A drone's rear arm is a channel, open below, and needs closing to protect its wires. The closure also holds a lamp. Datum: u along the arm from its hinge axis, v across, z up.

- The channel is 7.0 mm wide inside from u 6.1, and opens into a round pod, 20.2 mm inside, centred at u 57.7. Outside blends are 3 mm in radius.
- The arm's underside, to be met flush, rises from z 27.7 to 35.4 between 1.5 and 33 mm from the hinge axis, measured square to it; then it is level. The axis crosses the arm at 54.6°, running toward −v.
- 1.4 mm screws from below enter bosses that end at z 32.0 at (17, 0), and at z 36.4 at (61.7, ±7.05).
- Lamp board, 5 × 9 mm, its long side across the arm: underside at z 41.0, centred on the pod.

It sees grass, dust and landings at ten times gravity, but no flight loads. 50,000 a year.

Nothing but knocks loads this cover, so a 1 mm skin will do. PA6-GF30, injection moulded, is tough enough for grass and stones at that thickness.

The outline follows the channel and pod with 0.15 to 0.2 mm of play, 6.7 mm wide along the arm. The skin follows the rising underside, bent along lines parallel to the skewed hinge axis, and so lies flush except round the inner screw.

At u 17 the skin slopes, and a screw head would bear on one edge. A 4.4 mm pad there has level faces at z 31.0 and 32.0, with a 3.4 mm well below for the head. In the pod the skin is already level, and two plain 1.6 mm holes serve.

The lamp stands on a cross of two ribs, each 0.6 mm thick at the foot and 4.2 mm long, with half a degree of draft, that rises to z 41.0. A cross takes less room from the wires than a full pedestal would, and stays within the lamp board's outline. On a 1 mm skin a rib should be about 0.6 mm at its foot; a single one 1.6 mm thick, 1.0 mm over that, would leave a sink in the flush outer face.

The part in build123d (millimetres):

```python
"""Rear left wire cover."""

from functools import cache
from math import asin, atan2, cos, degrees, hypot, radians, sin, tan
from build123d import *

WALL = 1.0
DRAFT = 0.7
SCREW_CLEAR = 1.6
SCREW_WELL = 3.4
MOTOR_X, MOTOR_Y = 87, 66
REAR_HINGE = (28, 49, 35.2)
REAR_SKEW = -34
REAR_W = 9
REAR_TOP = 46.6
HIP_R = 7.5
REAR_OFFSET, REAR_KNEE = 6, 33  # where the arm leaves the axis, and where its underside levels out
POD_R = 11.1
POD_H = 11.2
POD_BLEND = 3
POD_SCREWS = [(4, 7.05), (4, -7.05)]
REAR_COVER_SCREW = 17
LAMP_RIB = 4.2
HUB_LAMP_Z = -5.6
HIP_AXIS = Vector(cos(radians(REAR_SKEW)), sin(radians(REAR_SKEW)), 0)
REAR_ROOT = Vector(REAR_HINGE) + HIP_AXIS * REAR_OFFSET
REAR_ANGLE = degrees(atan2(MOTOR_Y - REAR_ROOT.Y, MOTOR_X - REAR_ROOT.X))
REAR_L = hypot(MOTOR_Y - REAR_ROOT.Y, MOTOR_X - REAR_ROOT.X)
REAR_FOOT = REAR_TOP - POD_H
REAR_PLACE = Pos(REAR_ROOT.X, REAR_ROOT.Y, 0) * Rot(0, 0, REAR_ANGLE)
HIP = Plane(REAR_HINGE, x_dir=Vector(0, 0, 1).cross(HIP_AXIS), z_dir=HIP_AXIS)  # x toward the open arm, y up
KNUCKLE = Plane(REAR_PLACE.inverse() * HIP.location)  # the same, on the arm


def slope(angle):
    return tan(radians(angle))


def polar(r, angle):
    return r * cos(radians(angle)), r * sin(radians(angle))


def oblong(w, h, r=0.0, at=(0, 0)):
    return [(at[0] + i * w / 2, at[1] + j * h / 2, r) for i, j in ((1, -1), (1, 1), (-1, 1), (-1, -1))]


def outline(points, inset=0.0, z=0.0, on=Plane.XY):
    """A closed wire through anticlockwise corners (x, y) or (x, y, radius), moved inward by inset."""
    corners = []
    for before, p, after in zip([points[-1], *points], points, [*points[1:], points[0]]):
        here = Vector(p[0], p[1], z)
        a, b = (here - Vector(*before[:2], z)).normalized(), (Vector(*after[:2], z) - here).normalized()
        turn = atan2(a.cross(b).Z, a.dot(b))
        inward = Vector(-a.Y - b.Y, a.X + b.X).normalized()
        here += inward * (inset / cos(turn / 2))
        if len(p) < 3 or not p[2]:
            corners.append([here])
            continue
        way = 1 if turn > 0 else -1
        r = max(p[2] - way * inset, 0.2)
        run = r * tan(abs(turn) / 2)
        corners.append([here - a * run, here + inward * (way * r * (1 / cos(turn / 2) - 1)), here + b * run])
    edges = []
    for corner, following in zip(corners, [*corners[1:], corners[0]]):
        if len(corner) == 3:
            edges.append(Edge.make_three_point_arc(*corner))
        if (following[0] - corner[-1]).length > 1e-5:
            edges.append(Edge.make_line(corner[-1], following[0]))
    return on.location * Wire(edges)


def stack(levels, on=Plane.XY):
    """A solid with straight flanks through levels of (height, corners, inset)."""
    return Solid.make_loft([outline(points, inset, z, on) for z, points, inset in levels], ruled=True)


def slab(points, wide, narrow, draft=DRAFT, inset=0.0, on=Plane.XY):
    """An outline drawn from its wide end to its narrow end, with draft."""
    if not draft:
        return Solid.extrude(Face(outline(points, inset, wide, on)), on.z_dir * (narrow - wide))
    return stack([(wide, points, inset), (narrow, points, inset + abs(narrow - wide) * slope(draft))], on)


def peg(d, wide, narrow, at=(0, 0), draft=DRAFT, on=Plane.XY):
    """A round boss or core pin, d across at its wide end."""
    base = Plane(on.from_local_coords((*at, wide)), x_dir=on.x_dir, z_dir=on.z_dir * (1 if narrow > wide else -1))
    length = abs(narrow - wide)
    return Solid.make_cone(d / 2, d / 2 - length * slope(draft), length, base) if draft else Solid.make_cylinder(d / 2, length, base)


def pod_plan(width, length):
    """Corners from the arm's front side round the motor pod to its rear side."""
    reach = 180 - degrees(asin((width / 2 + POD_BLEND) / (POD_R + POD_BLEND)))
    blend = length + polar(POD_R + POD_BLEND, reach)[0] + POD_BLEND * slope((reach - 90) / 2)
    rounds = [polar(POD_R / cos(radians(reach / 3)), k * reach * 2 / 3) for k in (-1, 0, 1)]
    return [(blend, -width / 2, POD_BLEND), *((length + x, y, POD_R) for x, y in rounds), (blend, width / 2, POD_BLEND)]


def rear_profile():
    """The rear arm seen along its hinge: a round root that rises to the pod."""
    z = REAR_HINGE[2]
    return [(-HIP_R, -HIP_R, HIP_R), (1.5, -HIP_R), (REAR_KNEE, REAR_FOOT - z), (70, REAR_FOOT - z), (70, REAR_TOP - z), (26, REAR_TOP - z), (9, HIP_R + 1.5), (6, HIP_R), (-HIP_R, HIP_R, HIP_R)]


def rear_side(points, inset=0.0, span=(-12, 75)):
    return slab(points, *span, 0, inset, KNUCKLE)


def rear_underside(u, v=0.0):
    x = KNUCKLE.to_local_coords(Vector(u, v, 0)).X
    low = REAR_HINGE[2] - HIP_R
    return min(low + (REAR_FOOT - low) * (x - 1.5) / (REAR_KNEE - 1.5), REAR_FOOT)


REAR_COVER_SEAT = round(rear_underside(REAR_COVER_SCREW) + 0.3, 1)


@cache
def make_rear_wire_cover_left():
    """Closes the rear arm and its pod from below, and carries the hub's lamp"""
    under = rear_profile()[1:4]
    with BuildPart() as p:
        add(slab([(5.2, -REAR_W / 2, 1.6), *pod_plan(REAR_W, REAR_L), (5.2, REAR_W / 2, 1.6)], 26, 40, 0, WALL + 0.15))
        add(rear_side([*under, *((x, z + WALL) for x, z in reversed(under))]), mode=Mode.INTERSECT)
        add([peg(4.4, REAR_COVER_SEAT - 0.7, REAR_COVER_SEAT + WALL, (REAR_COVER_SCREW, 0), 0), *(slab(oblong(*size, 0, (REAR_L, 0)), REAR_FOOT + 0.5, REAR_TOP + HUB_LAMP_Z, 0.5) for size in ((0.6, LAMP_RIB), (LAMP_RIB, 0.6)))])
        add([peg(SCREW_WELL, 20, REAR_COVER_SEAT, (REAR_COVER_SCREW, 0), 0), peg(SCREW_WELL + 0.2, REAR_COVER_SEAT + WALL, 40, (REAR_COVER_SCREW, 0), 0),
             *(peg(SCREW_CLEAR, 20, 40, at, 0) for at in [(REAR_COVER_SCREW, 0), *((REAR_L + u, v) for u, v in POD_SCREWS)])], mode=Mode.SUBTRACT)
    return p.part


result = make_rear_wire_cover_left()
```
